Filler wire, 1.2 mm thick, has to arrive at a laser weld from the side. This piece links the wire's flexible conduit to the copper tip. Distances run along the wire from the point where it meets the beam.

The tip has an M6 thread 8 mm long and seats at 40 mm. A bracket holds the guide in a 12 mm reamed bore from 60 to 78 mm, with an M4 set screw at its middle. The conduit's end fitting has an M6 thread 8 mm long and may seat anywhere from 90 to 110 mm. Below the bracket, keep within 18 mm across, since the gas nozzle is close.

After a change the tip must sit at the same distance again. Spatter and reflected heat reach the part, and the wire carries a small sensing current. 100 a year.

It is a round tube with a thread in each end, so it is turned from bar in one piece. I choose 303 stainless: it cuts cleanly, doesn't rust in the shop and stands spatter and heat better than aluminium.

A shoulder fixes the distance. The lower part is 11.96 mm in diameter and slides into the bracket's 12 mm bore. Above 78 mm it steps up to 14 mm and rests on the bracket's upper face. A new guide then puts the tip's seat back at 40 mm without measuring, and the set screw only has to keep it there.

A 5 mm hole, the tapping size for M6, is drilled from each end. Both threads are 10 mm deep for fittings of 8. About 3 mm of wall is left round the lower thread. One such hole right through would be simpler, but it is too wide for the wire. Between the ends of the two fittings lie 39 mm where a 1.2 mm wire could stray 1.9 mm off centre, and the tip's rear bore of 2.5 mm takes it only within 0.65 mm, so a new wire's end could catch on the back of the tip.

So the two holes stop short of each other, and a neck 1.5 mm wide and 10 mm long joins them. The upper hole is 30 mm deep, and the cone that its drill leaves leads the wire into the neck. From the neck to the back of the tip are 6 mm. There a straight wire is at most 0.15 + 6 x 0.3 / 10 = 0.33 mm off centre, and one that springs into a loop 400 mm across 0.57 mm, so both enter the tip. The neck is drilled from the tip's end, where it has to be truest.

The part in CadQuery (millimetres):

```python
"""Wire guide."""

import math
import cadquery as cq

PITCH = {2.5: 0.45, 3: 0.5, 4: 0.7, 5: 0.8, 6: 1, 8: 1.25, 10: 1.5, 12: 1, 20: 1.5, 22: 1, 25: 1.5, 28: 1, 32: 1.5, 50: 2}  # coarse, and fine from M12
TAP_DRILL = {2.5: 2.05, 3: 2.5, 4: 3.3, 5: 4.2, 6: 5, 8: 6.8, 10: 8.5, 12: 11, 22: 21}
DRILL_POINT = 118
SLIP = 0.04
LEAD_IN = 0.5
THREAD_L = 10
GUIDE_D = 12
GUIDE_SPAN = (40, 95)
GUIDE_GRIP = (60, 78)
GUIDE_NECK = (1.5, 30)  # it centres the wire for the tip: its bore, and the depth of the wide hole above it


def tapped(d, depth, tap):
    """A tapped hole with a drill point, from the origin up along z. tap: the thread's length."""
    r = TAP_DRILL[d] / 2
    tip = depth + r / math.tan(math.radians(DRILL_POINT / 2))
    return (
        cq.Workplane("XZ")
        .polyline([(0, 0), (d / 2, 0), (d / 2, tap), (r, tap), (r, depth), (0, tip)])
        .close()
        .revolve(360, (0, 0, 0), (0, 1, 0))
    )


low, high = GUIDE_SPAN
shoulder = GUIDE_GRIP[1]

shank = (
    cq.Workplane("XY", origin=(0, 0, low))
    .circle((GUIDE_D - SLIP) / 2)
    .extrude(shoulder - low)
    .faces("<Z").edges().chamfer(LEAD_IN)
)
head = (
    cq.Workplane("XY", origin=(0, 0, shoulder))
    .circle(7)
    .extrude(high - shoulder)
    .faces("<Z").edges().chamfer(0.3)
    .faces(">Z").edges().chamfer(0.5)
)
neck = cq.Workplane("XY", origin=(0, 0, low)).circle(GUIDE_NECK[0] / 2).extrude(high - low)

lower_hole = tapped(6, THREAD_L + 3 * PITCH[6], THREAD_L).translate((0, 0, low))
upper_hole = tapped(6, GUIDE_NECK[1], THREAD_L).rotate((0, 0, 0), (1, 0, 0), 180).translate((0, 0, high))

result = shank.union(head).cut(neck).cut(lower_hole).cut(upper_hole)
```
